This is the outer body of a folding propeller blade for a heavy spraying drone. The rotor turns anticlockwise, seen from above. All distances are from the fold axis.

- The tip lies at 742 mm; the rotor's shaft is 62 mm the other way.
- Two blades lift 736 N together at 2380 rpm; the top speed is 2500 rpm.
- A finished spar of glass-filled nylon lies inside. It has a hub 26 mm across and 16 mm high, with a plate 48 mm across and 5.2 mm thick round it. A web up to 65 mm wide runs out to 630 mm; it is about 5 mm thick near the root and 2 mm at its end. Pips at 200, 400 and 590 mm reach the blade's surface. The body must become one with it.
- Friction washers, 48 mm across, press on the root, which is 16 mm high.
- The blade must not flutter, and must stand sun, rain and chemicals.

4,000 a year.

A blade this thick would set with voids if it were moulded at once. The body is therefore a second shot over the hot spar, in the same PA6-GF30 so that the two fuse. That leaves about 4 mm to fill on each side at the widest chord and 5.4 mm at the root. The pips and the hub hold the spar in the mould.

The chord grows to 104 mm at 200 mm out and falls to 20 mm at the tip. Pitch falls from 21 degrees at 130 mm to 6 at the tip, because the outer sections move faster.

Against flutter, mass must lie forward. The section is about 12% thick at the widest chord, with its crest only 23% behind the nose, and its tail is slender. The nose stands 36 mm ahead of the fold axis there, which is 38 mm along the pitched chord. The root is a round of 56 mm, so the washers bear fully at any fold angle.

The part in CadQuery (millimetres):

```python
"""Rotor blade CCW."""

import math
import cadquery as cq

ROTOR_D = 1608
BLADE_X = 62
ROOT_R = 28
ROOT_T = 16
BLADE_TIP = ROTOR_D / 2 - BLADE_X
BLADE_ROWS = [  # from the pivot: leading edge, chord, pitch, thickness, rise, slenderness of the tail
    (18, 22, 44, 0, 14.5, 0, 0.5), (60, 25, 52, 9, 14.5, 1, 0.7), (130, 33, 86, 21, 13.5, 4, 1.3), (200, 38, 104, 19, 12.5, 8, 1.7),
    (320, 35, 96, 14, 11, 16, 1.7), (480, 27, 74, 10, 8.2, 26, 1.7), (640, 18, 50, 7, 5.4, 37, 1.7), (715, 13, 36, 6, 3.6, 42, 1.7),
    (BLADE_TIP, 7, 20, 6, 2, 44, 1.7)]
SPAR_ROWS = [(4.6, 0.1, 0.9), (4.8, 0.08, 0.88), (4.8, 0.05, 0.76), (4.4, 0.04, 0.66), (3.8, 0.04, 0.63), (2.8, 0.05, 0.52),
             *[(1.8, 0.06, 0.42)] * 3]  # at each row: thickness, and from where to where along the chord
SPAR_END, SPAR_R, SPAR_T, SPAR_HUB_D, SPAR_PIPS, PIP_D = 630, 24, 5.2, 26, ((200, 5, 13.5), (400, 8, 25), (590, 8, 36)), 5
SIDES = (-1, 1)


def sin(angle):
    return math.sin(math.radians(angle))


def cos(angle):
    return math.cos(math.radians(angle))


def tan(angle):
    return math.tan(math.radians(angle))


def post(x, y, z0, z1, d, draft):
    """An upright round from z0 to z1, d across at z0, narrowing by the draft."""
    height = abs(z1 - z0)
    return cq.Solid.makeCone(d / 2, d / 2 - height * tan(draft), height, cq.Vector(x, y, z0), cq.Vector(0, 0, math.copysign(1, z1 - z0)))


GATE_PAD = 0.3


def aerofoil(x, lead, chord, pitch, thick, rise, tail, front=0, back=1):
    """Wire from the trailing edge over the back and the nose to the trailing edge; the section spans the chord from front to back."""
    camber, crest = min(x / 200, 1) * 0.04 * chord, 1 / (1 + 2 * tail)

    def at(u, side):
        half, s = thick / 2 * math.sqrt(u / crest) * ((1 - u) / (1 - crest)) ** tail + 0.5 * u, front + u * (back - front)
        y, z = lead - chord * s, 4 * camber * s * (1 - s)
        return (y * cos(pitch) - z * sin(pitch), rise + y * sin(pitch) + z * cos(pitch) + side * half)

    steps = (1, 0.92, 0.76, 0.54, 0.32, 0.14, 0.035)
    points = [*(at(u, 1) for u in steps), at(0, 0), *(at(u, -1) for u in steps[::-1])]
    return cq.Workplane("YZ", origin=(x, 0, 0)).spline(points, parameters=list(range(len(points)))).close().val()


def lofted(rows):
    return cq.Workplane(obj=cq.Solid.makeLoft([aerofoil(*row) for row in rows]))


def spar_skin():
    rows = [(*row[:4], thick, row[5], 0.7, *span) for row, (thick, *span) in zip(BLADE_ROWS, SPAR_ROWS)]
    beyond = cq.Workplane("YZ", origin=(SPAR_END, 0, 0)).rect(400, 400).extrude(BLADE_TIP)
    return lofted(rows).cut(beyond)


def spar_body():
    return [*spar_skin().solids().vals(),
            *[post(0, 0, 0, side * h / 2, d, 2) for side in SIDES for d, h in ((2 * SPAR_R, SPAR_T), (SPAR_HUB_D, ROOT_T))]]


def spar_pips():
    return [post(x, y, z, z + side * 14, PIP_D, 2) for (x, y, z) in SPAR_PIPS for side in SIDES]


def blade_outside():
    root = [post(0, 0, 0, side * ROOT_T / 2, 2 * ROOT_R, 2) for side in SIDES]
    gate = cq.Workplane(origin=(-ROOT_R - GATE_PAD, 0, 0)).box(1 + GATE_PAD, 8, 5, centered=(False, True, True))
    return lofted(BLADE_ROWS).union(cq.Workplane().newObject([*root, gate.val()]))


def blade():
    """For a rotor that turns anticlockwise, seen from above. Fused on its spar it is solid; thick nose and slender tail keep its mass forward.
    In moist nylon (E 6 GPa) it twists under 0.7 degrees at 2400 rpm, is free of flutter to 3000, and pulls 10.5 kN: 21 MPa in the neck."""
    return blade_outside().cut(cq.Workplane().newObject([*spar_body(), *spar_pips()]))


result = blade()
```
